- Closes a hand hole through which a fitter reaches a motor's plugs; a robot has one in the forearm and an identical one in the wrist.
- Datum: centre of a machined pad on an aluminium casting, 100 × 160 mm.
- Opening: 68 × 128 mm with 14 mm corners, which leaves a 16 mm land all round.
- A 1.5 mm rubber gasket lies on the land, to be pressed to 1.2 mm.
- Both places move fast and turn over, in oil mist and dust; IP54.
- Opened only for service.
- 400 a year.

One flat piece serves both holes, so it is laser cut from 3.04 mm mild steel, deburred and painted. Pressing a rim into thinner sheet would save a little weight, but needs a tool.

It covers the full pad, 100 × 160 mm, with 12 mm corners. The fastening is the main choice. With four corner screws the long sides would span 140 mm, and the sheet could bow off the rubber between them. Two more screws at mid-length halve the span to 70 mm. All six are M5 in 5.5 mm holes, on lines 42 mm from the middle, in the centre of the long lands, so there is rubber inside and outside each hole.

The part in build123d (millimetres):

```python
"""Forearm cover. Its underside is z = 0, which lies 1.2 mm above the pad, on the pressed gasket."""

import math
from typing import NamedTuple
from build123d import *

GASKET_GAP = 1.2
HERE = Location()
PITCH = {3: 0.5, 4: 0.7, 5: 0.8, 6: 1, 8: 1.25, 10: 1.5, 12: 1.75, 16: 2, 20: 2.5}
TAP_DRILL = {3: 2.5, 4: 3.3, 5: 4.2, 6: 5, 8: 6.8, 10: 8.5, 12: 10.2, 16: 14, 20: 17.5}
CLEARANCE = {3: 3.4, 4: 4.5, 5: 5.5, 6: 6.6, 8: 9, 10: 11, 12: 13.5, 16: 17.5}  # ISO 273, medium
COUNTERBORE = {4: 8, 5: 10, 6: 11, 8: 15, 10: 18, 12: 20, 16: 26}
WASHERS = {8: (16, 1.6), 10: (20, 2)}  # ISO 10673: hardened, and captive on the screws that bear on cast aluminium


def polar(radius, angle):
    return radius * math.cos(math.radians(angle)), radius * math.sin(math.radians(angle))


def ring(radius, count, start=0):
    return [polar(radius, start + 360 * k / count) for k in range(count)]


def corners(width, height, x=0, y=0):
    return [(x + a * width / 2, y + b * height / 2) for a, b in ((1, 1), (-1, 1), (-1, -1), (1, -1))]


class Holes(NamedTuple):
    """Like holes that go into a face, against its z. With a pitch they are tapped to depth, and drilled further."""
    face: Location
    points: list
    d: float
    depth: float
    pitch: float = 0
    drilled: float = 0

    def on(self, frame):
        return self._replace(face=frame * self.face)

    @property
    def core(self):
        return TAP_DRILL[self.d] if PITCH.get(self.d) == self.pitch else self.d - self.pitch

    @property
    def mouths(self):
        return [self.face * Pos(x, y) for x, y in self.points]


class Bolts(NamedTuple):
    """Screws through a joint face, whose z points to their heads; the heads bear at grip above it."""
    face: Location
    points: list
    size: int
    length: int
    grip: float
    washer: bool = False

    def on(self, frame):
        return self._replace(face=frame * self.face)

    @property
    def seats(self):
        return [self.face * Pos(x, y, self.grip) for x, y in self.points]

    @property
    def shank(self):
        return self.length - (WASHERS[self.size][1] if self.washer else 0)

    @property
    def tapped(self):
        depth = math.ceil(self.shank - self.grip + 1.5 * PITCH[self.size])
        return Holes(self.face, self.points, self.size, depth, PITCH[self.size], math.ceil(depth + 2 * PITCH[self.size]))

    def tapped_through(self, wall):
        return Holes(self.face, self.points, self.size, wall + 2 * PITCH[self.size], PITCH[self.size], wall + 4 * PITCH[self.size])

    @property
    def clear(self):
        return Holes(self.face * Pos(0, 0, self.grip), self.points, CLEARANCE[self.size], self.grip + 0.5)

    def sunk(self, depth):
        return Holes(self.face * Pos(0, 0, self.grip + depth), self.points, WASHERS[self.size][0] + 2 if self.washer else COUNTERBORE[self.size], depth)


PLATE_THICK = 3.04
TUBE_HATCH_PAD = (100, 160)
TUBE_HATCH_BOLTS = Bolts(HERE, corners(84, 140) + ring(42, 2), 5, 12, GASKET_GAP + PLATE_THICK)


def outline(points, plane=Plane.XY):
    """A sketch through (u, v) corners; a third number is that corner's radius."""
    with BuildSketch(plane) as sketch:
        Polygon(*[point[:2] for point in points], align=None)
        for u, v, radius in (point for point in points if len(point) == 3):
            fillet(sketch.vertices().sort_by_distance((u, v))[0], radius)
    return sketch.sketch


def oblong(width, height, radius, x=0, y=0):
    return [(u, v, radius) for u, v in corners(width, height, x, y)]


def pad(points, z0, z1, frame=HERE, taper=0, mode=Mode.ADD):
    """Extrudes an outline from z0 to z1 of the frame; with a taper it narrows on the way."""
    way = Axis(frame).direction * (1 if z1 > z0 else -1)
    extrude(frame * Pos(0, 0, z0) * (outline(points) if z1 > z0 else Rot(180, 0, 0) * outline([(p[0], -p[1], *p[2:]) for p in points])), abs(z1 - z0), way, taper=taper, mode=mode)


def rod(d, z0, z1, *frames, mode=Mode.ADD):
    with Locations(*[frame * Pos(0, 0, (z0 + z1) / 2) for frame in frames or [HERE]]):
        Cylinder(d / 2, abs(z1 - z0), mode=mode)


def bore(d, z0, z1, *frames):
    rod(d, z0, z1, *frames, mode=Mode.SUBTRACT)


def plate(points, thick, *holes):
    """A flat piece; each further argument is a diameter and its places."""
    pad(points, 0, thick) if points else None
    for d, places in holes:
        bore(d, -1, thick + 1, *(Pos(x, y) for x, y in places))


def screw_holes(bolts):
    return CLEARANCE[bolts.size], bolts.points


with BuildPart() as lid:
    plate(oblong(*TUBE_HATCH_PAD, 12), PLATE_THICK, screw_holes(TUBE_HATCH_BOLTS))

result = lid.part
```
